A tubular hoop hangs under the flange of a spherical pressure hull and carries outside equipment. At depth the hull shrinks, and the flange moves 1 mm inward on the radius while the hoop does not. This part joins hoop and flange at one screw.

Radii are from the hull's axis:
- Flange: flat underside, out to 344 mm. The fillet to the hull ends at 328.6.
- Screw: from below at 336, with an 8 mm shoulder 12 mm long that seats on the flange. Under its head sit disc springs, 4.4 mm high when pressed to 600 N, and a washer 1.6 thick and 16 across.
- Hoop: 14 mm titanium tube on a radius of 352, to be welded against the underside of this part.

The joint must slide without coming loose, in seawater, for a year at a time. The hoop is welded up before it is offered to the hull. Forty are needed a year.

The screw's shoulder sets the thickness: 12 less 4.4 of spring and 1.6 of washer leaves 6 mm. The springs then press with 600 N however hard the screw is tightened.

I cut it by laser from titanium grade 2 plate, which welds to the tube and doesn't corrode. It reaches from 329 to 362 mm, so it just clears the hull's fillet and stands 3 mm past the tube for the weld. The width is 28.

The slot is 9 mm wide for the 8 mm shoulder and runs out through the inner edge. The flange pulls the screw inward, toward that open end, so the slot can't run short.

If the full 600 N hung on the 16 mm between screw and tube, bending would be 600 × 16 / (28 × 6² / 6) = 57 MPa, far below yield.

The model, in CadQuery:

```python
"""Tab."""

import cadquery as cq

BOLT_R = 336
FRAME_T = 6
TAB_IN = 329
TAB_OUT = 362
TAB_W = 28
FRAME_SLOT = 9


def frame_slot():
    """From a screw's place toward the sphere, which lies along -x."""
    return (
        cq.Workplane("XY")
        .center(-FRAME_SLOT, 0)
        .slot2D(2 * FRAME_SLOT + FRAME_SLOT, FRAME_SLOT)
        .extrude(FRAME_T)
    )


def make_tab():
    return (
        cq.Workplane("XY")
        .center((TAB_IN + TAB_OUT) / 2 - BOLT_R, 0)
        .rect(TAB_OUT - TAB_IN, TAB_W)
        .extrude(FRAME_T)
        .edges("|Z")
        .fillet(2)
        .cut(frame_slot())
    )


result = make_tab()
```
